- This closes the front of a robot's torso, a box 104 mm wide and 88 mm deep, and carries the electronics inside and a phone holder outside.
- Datum: the height of the waist's bending axis, on the torso's centre line. The box's front flanges run from 19 to 290 mm up.
- M3 threads in the flanges, left and right: 42.5 mm at height 40; 44.5 mm at 71, 132, 193 and 254; 42 mm at 268 and 282.5.
- Circuit board on M3 spacers: 25 mm left and right at 90 and 230. The phone holder shares the upper two and has two more at 268.
- The phone holder's back is open over 56 x 40 mm at 200 and 56 x 24 mm at 249. Keep these open.
- Twist from the waist: 4.7 N m.
- 2 a year, indoors.

With the plate screwed on along both sides, the torso is a closed tube and twist runs through it as shear: 4.7 N m / (2 x 104 x 88 mm²) = 0.26 N per mm of edge, or 0.26 MPa in whole 1 mm sheet. Beside the taller window two strips, each 24 mm wide and 40 mm high, share 0.26 x 104 = 27 N and bend: 13.5 N x 20 mm / (1 x 24² / 6 mm³) = 2.8 MPa. 5052-H32 yields at about 190 MPa, so 1 mm of it is plenty. It is a plain laser cut, 104 x 271 mm, the full face of the box.

A sheet this thin and long is too limp to tumble, so its edges are chamfered on both faces instead.

Fourteen 3.4 mm holes follow the flanges' threads, at most 61 mm apart along the sides, which keeps the edge from gaping. Six more serve the board and the phone holder. Two windows match the holder's openings. The 17 mm strip between them stays, because it carries the two screws that board and holder share.

The part in CadQuery (millimetres):

```python
"""Chest plate. Its edges are drawn square: the chamfers of 0.2 to 0.3 on both faces are left out."""

import cadquery as cq

COVER = 1
FREE3 = 3.4
TORSO_W = 104
TORSO_BOTTOM = 19
TORSO_TOP = 290
SIDE_SCREWS = [(44.5, z) for z in (71, 132, 193, 254)] + [(42.5, 40)]
DECK_SCREWS = [(42, 268), (42, 282.5)]
TORSO_SCREWS = [(s * x, z) for x, z in SIDE_SCREWS + DECK_SCREWS for s in (1, -1)]
POWER_SCREWS = [(x, z) for z in (90, 230) for x in (25, -25)]
PHONE_Z = 238
CRADLE_SCREWS = [spot for x, z in POWER_SCREWS[2:] for spot in ((x, z), (x, DECK_SCREWS[0][1]))]
FRONT = "XZ"                                # sketch x, y are x, z


def holes(d, spots):
    return cq.Workplane(FRONT).pushPoints(spots).circle(d / 2).extrude(COVER, both=True)


def window(w, h, radius, z):
    return cq.Workplane(FRONT).center(0, z).rect(w, h).extrude(COVER, both=True).edges("|Y").fillet(radius)


def torso_plate():
    return (
        cq.Workplane(FRONT)
        .center(0, (TORSO_TOP + TORSO_BOTTOM) / 2)
        .rect(TORSO_W, TORSO_TOP - TORSO_BOTTOM)
        .extrude(COVER / 2, both=True)
        .edges("|Y")
        .fillet(2)
        .cut(holes(FREE3, TORSO_SCREWS))
    )


result = (
    torso_plate()
    .cut(holes(FREE3, POWER_SCREWS + CRADLE_SCREWS[1::2]))
    # behind the phone
    .cut(window(56, 40, 8, PHONE_Z - 38))
    .cut(window(56, 24, 8, PHONE_Z + 11))
)
```
